A 19 mm fuse cartridge slides into an insulating tube under hot transformer oil, and at each of its two ends a sprung button must press it sideways on a fixed contact opposite. From the tube's axis, the tube's wall runs from 12.5 to 16 mm and has a 6.5 mm hole; beyond it a metal block has an 8.5 mm bore, in which a 7.5 mm spring pushes inward with 22 N from a seat at 21 mm when the cartridge is home. The cartridge's leading end tapers from 19 down to 14 mm across, and the button must neither fall into the tube nor block the way when the cartridge is out. 2,000 are needed a year.

A stepped round does all of it. With the cartridge home, the button reaches from its spring seat at 21 to the cartridge's surface at 9.5, so it is 11.5 mm long.

The head, 8.4 across and 4 long, slides in the 8.5 bore and guides the button. It can't pass the tube's 6.5 hole. With the cartridge out, it moves in 1 mm and stops on the tube's outside; the nose then stands 8.5 from the axis. The cartridge's end is only 7 in radius at its tip, so its taper meets the nose and pushes it back.

The nose is 6 mm across, with 0.25 of play all round in the tube, and its edge is rounded to 2 mm so that the cartridge slides past. Free-cutting brass C360 is turned from bar in one setting, tumbled, and silver plated to keep the rubbing face clean.

CAD program (FreeCAD, mm):

```python
"""Contact button. Z = 0 is the spring's seat on the head, 21 from the tube's axis with the cartridge home; the nose points along -Z, toward that axis."""

import FreeCAD as App
import Part
from FreeCAD import Vector

BUTTON_D = 6
BUTTON_BORE = 8.5
BUTTON_HEAD_L = 4
BUTTON_SEAT = 21
CARTRIDGE_D = 19


def boss(d, z0, z1):
    """A round from z0 to z1 along Z."""
    return Part.makeCylinder(d / 2, abs(z1 - z0), Vector(0, 0, min(z0, z1)))


length = BUTTON_SEAT - CARTRIDGE_D / 2
button = boss(BUTTON_D, -length, -BUTTON_HEAD_L)
end_edges = [e for e in button.Edges if abs(e.BoundBox.ZMax + length) < 0.01]
button = button.makeFillet(2, end_edges)
button = button.fuse(boss(BUTTON_BORE - 0.1, -BUTTON_HEAD_L, 0)).removeSplitter()

result = button
Part.show(result)
```
